A toy quadcopter needs a cover over the opening in its top deck, through which the flight board's plugs and wires rise. It is also the craft's main ornament. Heights are from the deck.
- Deck: round recess of 67.3 mm diameter, about 0.7 mm deep; the deck is 1 mm thick.
- Fixing: four 1.7 x 5 mm tapping screws from below, on a 22 mm radius, 90 degrees apart. None may show.
- Wires rise to 5.8 mm, out to 23 mm from the axis.
- Eight bright studs on a 29.6 mm radius, 45 degrees apart, one in line with a screw. Each is 5.4 x 6.9 mm in plan with vertical sides, a flat underside sloping outward at 38 degrees and a vertical 1.8 mm peg. The underside's centre lies at 3.0 mm, and the peg ends at 0.4 mm.
- Carton ceiling: 14 mm.
- Knocks in the post and 1 m falls.

The cover carries almost no load, so it can be a thin shell: ABS, injection moulded, with a wall of about 1 mm. It is 67 mm across and 13.3 mm high in two tiers. The lower tier slopes to suit the studs, and the upper one starts at a radius of 25 mm, high enough to clear the wires.

Each stud gets a seat 0.9 mm deep with vertical walls and 0.1 mm of play all round. The inside follows the seats down, so 1 mm of wall stays under each, thinning to 0.75 mm at the outer edge, where it meets the deck. A 2 mm hole takes the peg. As all of this lies along the pull, the mould opens straight.

Four 3.6 mm bosses reach down to the deck. After the deck's 1 mm, the screws have 4 mm of thread in holes that taper from 1.4 mm at the mouth to 1.25 mm. The gate sits on the rim, where the recess hides it.

The model, in CadQuery:

```python
"""Dome. The deck it stands on lies at z = 66."""

import math
import cadquery as cq

WALL, DRAFT, PLAY = 1.0, 1.0, 0.1
BODY_SCREW = (1.7, 5)
BOSS_D = 3.6
DOME_R, DOME_SEAT_Z, DOME_RIM_Z, DOME_CREASE, DOME_TOP_Z = 33.5, 66, 66.6, (25.2, 73.1), 79.3
DOME_STEP = 0.3
STUDS = 8
STUD_AT = (29.6, 70.1)
STUD_D = 6.9
STUD_SLOPE = math.atan2(DOME_CREASE[1] - DOME_RIM_Z, DOME_R - DOME_CREASE[0])
STUD_SINK = 0.9
STUD_PEG_D = 2
DOME_SCREW_R = 22


def peg(d, tip, root, draft=DRAFT):
    """A cylinder of diameter d at its tip, with draft toward its root."""
    radii = (d / 2, d / 2 + abs(root - tip) * math.tan(math.radians(draft)))
    r_low, r_high = radii if tip < root else radii[::-1]
    return cq.Solid.makeCone(r_low, r_high, abs(root - tip), cq.Vector(0, 0, min(tip, root)))


def pilot(screw):
    return round(0.8 * screw[0] * 20) / 20


def ring(shape, radius, count):
    """Copies of a shape, evenly spaced around the dome's axis."""
    return (
        cq.Workplane("XY")
        .polarArray(radius, 0, 360, count)
        .eachpoint(lambda loc: shape.moved(loc))
    )


def dome_body(wall):
    """The two tiers of the dome; with a wall, the room under them."""
    inward = lambda r, z, slope: (r - wall * math.sin(math.radians(slope)), z - wall * math.cos(math.radians(slope)))
    rim, crease, top = inward(DOME_R, DOME_RIM_Z, 70), inward(*DOME_CREASE, 28), (0, DOME_TOP_Z - wall)
    step = 0 if wall else DOME_STEP
    rim_r = rim[0] - 0.3 * wall

    # The upper tier is level at the axis
    edge = (crease[0] - step / 3, crease[1] + step)
    half = math.atan2(top[1] - edge[1], edge[0])
    radius = edge[0] / math.sin(2 * half)
    middle = (radius * math.sin(half), top[1] - radius * (1 - math.cos(half)))

    profile = (
        cq.Workplane("XZ")
        .moveTo(*top)
        .lineTo(0, DOME_SEAT_Z - wall)
        .lineTo(rim_r, DOME_SEAT_Z - wall)
        .lineTo(rim_r, rim[1])
        .threePointArc(inward(*STUD_AT, 39), (crease[0] + step, crease[1]))
    )
    if step:
        profile = profile.lineTo(*crease).lineTo(*edge)
    return (
        profile.threePointArc(middle, top)
        .close()
        .revolve(360, (0, 0, 0), (0, 1, 0))
        .rotate((0, 0, 0), (0, 0, 1), 180 / STUDS)
    )


def stud_plane(depth):
    """The plane that touches the dome at a stud, or lies so deep under it."""
    normal = (math.sin(STUD_SLOPE), 0, math.cos(STUD_SLOPE))
    origin = (STUD_AT[0] - depth * normal[0], 0, STUD_AT[1] - depth * normal[2])
    return cq.Plane(origin=origin, xDir=(0, 1, 0), normal=normal)


def stud_column(more, depth):
    """A stud's outline, a little larger, drawn straight up from that depth."""
    above = cq.Workplane(stud_plane(depth)).rect(60, 60).extrude(40)
    return (
        cq.Workplane("XY", origin=(STUD_AT[0], 0, DOME_SEAT_Z))
        .ellipse(STUD_D / 2 * math.cos(STUD_SLOPE) + more, STUD_D / 2 + more)
        .extrude(DOME_TOP_Z - DOME_SEAT_Z)
        .intersect(above)
        .val()
    )


def dome_outside():
    return dome_body(0).cut(ring(stud_column(PLAY, STUD_SINK), 0, STUDS))  # seats of the studs


def dome_room():
    boss = peg(BOSS_D, DOME_SEAT_Z, DOME_TOP_Z)
    bore = peg(pilot(BODY_SCREW) - PLAY, DOME_CREASE[1] - 0.3, DOME_SEAT_Z - WALL / 2, draft=0.6)
    stud_holes = (
        cq.Workplane("XY", origin=(0, 0, DOME_SEAT_Z - WALL / 2))
        .polarArray(STUD_AT[0], 0, 360, STUDS)
        .circle(STUD_PEG_D / 2)
        .extrude(DOME_CREASE[1] - DOME_SEAT_Z + WALL / 2)
    )
    return (
        dome_body(WALL)
        .cut(ring(stud_column(WALL, STUD_SINK + WALL), 0, STUDS))
        .cut(ring(boss, DOME_SCREW_R, 4))
        .union(ring(bore, DOME_SCREW_R, 4))
        .union(stud_holes)
    )


result = dome_outside().cut(dome_room())
```
